A control box and a resistor shelf sit inside a platform's welded base. One of the two members that carry them is needed, 60 a year.

Measure x along the member from the first rail's face, and y across it from its line.

- First rail: face square to the member at x = 0.
- Second rail: face crosses the line at x = 639 mm, turned 60° from square, so that the member is longer on the +y side.
- Both rails are 50 mm high; the member's top is flush with theirs.
- Box: M5 screws at x = 45 and 395, y = -10 mm.
- Shelf: M5 screws at x = 547 and 627, y = +11 mm.
- All screws go in from above and must be removable; nothing can be held from inside or below.
- Load: about 120 N, steady.

Strength hardly matters here: 120 N in the middle of 639 mm gives 19 N m, or about 8 MPa. The screw positions choose the section.

They lie on two lines 21 mm apart, so I take S235 tube 40 mm wide. Its flat top then holds both rows clear of the rounded edges. At 30 mm high it leaves room inside for blind rivet nuts, which give M5 threads that can be used from above. The 2 mm wall is their seat.

One end is sawn square and the other at 60°, to butt against the faces of the two rails. Four 7 mm holes go through the top wall only. They are drilled after welding, so that weld distortion doesn't move the box's screws.

CAD program (FreeCAD, mm):

```python
"""Front bearer. The origin is at mid-length on the tube's axis, z up: the first rail's face is at x = -319.5, and the top at z = 15."""

import math
import FreeCAD as App
import Part
from FreeCAD import Vector

RIVET_NUT = (7, 9.5)
BEARER_TUBE, BEARER_AT, BASE_EARTH = (40, 30, 2, 3), 220, 105  # under the control box
INNER_AT = 340
BOX_OFFSET = -120
BOX_SCREWS = (460, 350)
COVER_OFFSET = 247
SHELF_SCREWS = (418, 80)


def drilled(shape, d, depth, points):
    holes = [Part.makeCylinder(d / 2, depth, point - Vector(0, 0, depth)) for point in points]
    return shape.cut(holes)


def rounded_bar(length, width, height, radius):
    """Solid bar along x, centred on the origin, its long edges rounded."""
    bar = Part.makeBox(length, width, height, Vector(-length / 2, -width / 2, -height / 2))
    return bar.makeFillet(radius, [e for e in bar.Edges if e.Length > length - 0.01])


def tube(section, length, start, end):
    """Hollow section along x, its ends mitred by start and end degrees."""
    width, height, wall, radius = section
    stock = length + 4 * width
    part = rounded_bar(stock, width, height, radius).cut(
        rounded_bar(stock, width - 2 * wall, height - 2 * wall, radius - wall))
    reach = width / 2 + 1
    points = [Vector(x + math.tan(math.radians(mitre)) * y, y, -height) for x, mitre, y in (
        (-length / 2, start, -reach), (length / 2, end, -reach), (length / 2, end, reach), (-length / 2, start, reach))]
    plan = Part.Face(Part.makePolygon(points + points[:1]))
    return part.common(plan.extrude(Vector(0, 0, 2 * height)))


BEARER_END = 2 * (INNER_AT - BEARER_AT * math.cos(math.radians(30)))
BEARER_MIDDLE = (BEARER_END - INNER_AT) / 2
FRONT_BEARER = (BEARER_TUBE, INNER_AT + BEARER_END, 0, 60)


def bearer_holes(side):
    """For the control box, the resistor shelf and, behind, the frame's earth; side is 1 in front and -1 behind."""
    return [(offset + way * width / 2 - BEARER_MIDDLE, side * (BEARER_AT - length / 2))
            for offset, (length, width) in ((BOX_OFFSET, BOX_SCREWS), (COVER_OFFSET, SHELF_SCREWS)) for way in (-1, 1)] + [(BASE_EARTH - BEARER_MIDDLE, 0)] * (side < 0)


cut = FRONT_BEARER
side = 1

part = drilled(tube(*cut), RIVET_NUT[0], 2 * BEARER_TUBE[2],
               [Vector(x, y, BEARER_TUBE[1] / 2) for x, y in bearer_holes(side)])

result = part
Part.show(result)
```
